Your part anchors the tether at the end of a swinging arm. The worst pull is 1025 N, full thrust against a snagged tether: 770 N forward from the four level thrusters and 677 N upward from the three vertical ones.

Datum: the centre of the part's rear face, with the tether leaving forward. The tether is 18 mm across. Its strength member is spread and set in resin inside your part, and a 12 mm tail carries on out of the rear. A rubber bend restrictor plugs into the front with a spigot 20 mm across and 20 mm long.

Two flat cheeks, 52 mm apart, hold it between them. Each has two M6 screws that reach 14 mm in: one 20 mm forward and 19 mm up, the other 60 mm forward and 19 mm down. At the two ends of the arm's swing the part lands on a seat, once on its underside and once on its top, each 26 mm from the axis. Up to 100 mm of length is free. Sea water; 12 a year.

The cheeks and the two landings fix a block 52 mm wide and 52 mm high. I saw it from 6061-T6 bar, mill and drill it, then tumble and hard-anodise it against the sea and the landings. It is 80 mm long, which leaves 17 mm of metal ahead of the front screws.

The pull must not rely on resin sticking to a smooth bore. So the hole is 24 mm for the first 50 mm from the rear and 20 mm from there to the front. The set resin is a plug too big to follow the tether out: 1025 N on the 138 mm² step is under 7.5 MPa. The 20 mm front part also takes the bend restrictor's spigot.

The M6 threads are 16 mm deep, from both sides. Lying 19 mm above and below the axis, they pass the 24 mm bore with nearly 6 mm of metal between, so the resin can't leak into them.

The model, in FreeCAD:

```python
"""Tow socket."""

import FreeCAD as App
import Part
from FreeCAD import Vector

PORT, STARBOARD = 1, -1
SIDES = (STARBOARD, PORT)
UNF_3_4, UNF_7_16, UNF_5_16 = 19.05, 11.11, 7.94  # 3/4-16, 7/16-20 and 5/16-24; this part has none of them
PITCH = {3: 0.5, 4: 0.7, 5: 0.8, 6: 1, 8: 1.25, 10: 1.5, 12: 1.75, UNF_3_4: 1.588, UNF_7_16: 1.27, UNF_5_16: 1.058}
TOW_SOCKET_X, TOW_SOCKET_Z, TOW_SOCKET, TOW_BOLTS = 225, 732, (80, 52, 52), ((245, 751), (285, 713))


def drill(d, depth, point, way):
    return Part.makeCylinder(d / 2, depth, point, way)


def tap(d, depth, point, way):
    """A blind thread, with its pilot hole three pitches deeper."""
    return [
        drill(d, depth, point, way),
        drill(round(d - PITCH[d], 1), depth + 3 * PITCH[d], point, way),
    ]


length, width, height = TOW_SOCKET
part = Part.makeBox(length, width, height, Vector(0, -width / 2, -height / 2))
holes = [
    drill(24, 50, Vector(0, 0, 0), Vector(1, 0, 0)),  # the strength member is potted here
    drill(20, length, Vector(0, 0, 0), Vector(1, 0, 0)),
]
for x, z in TOW_BOLTS:
    for side in SIDES:
        point = Vector(x - TOW_SOCKET_X, side * width / 2, z - TOW_SOCKET_Z)
        holes += tap(6, 16, point, Vector(0, -side, 0))

result = part.cut(holes).removeSplitter()
Part.show(result)
```
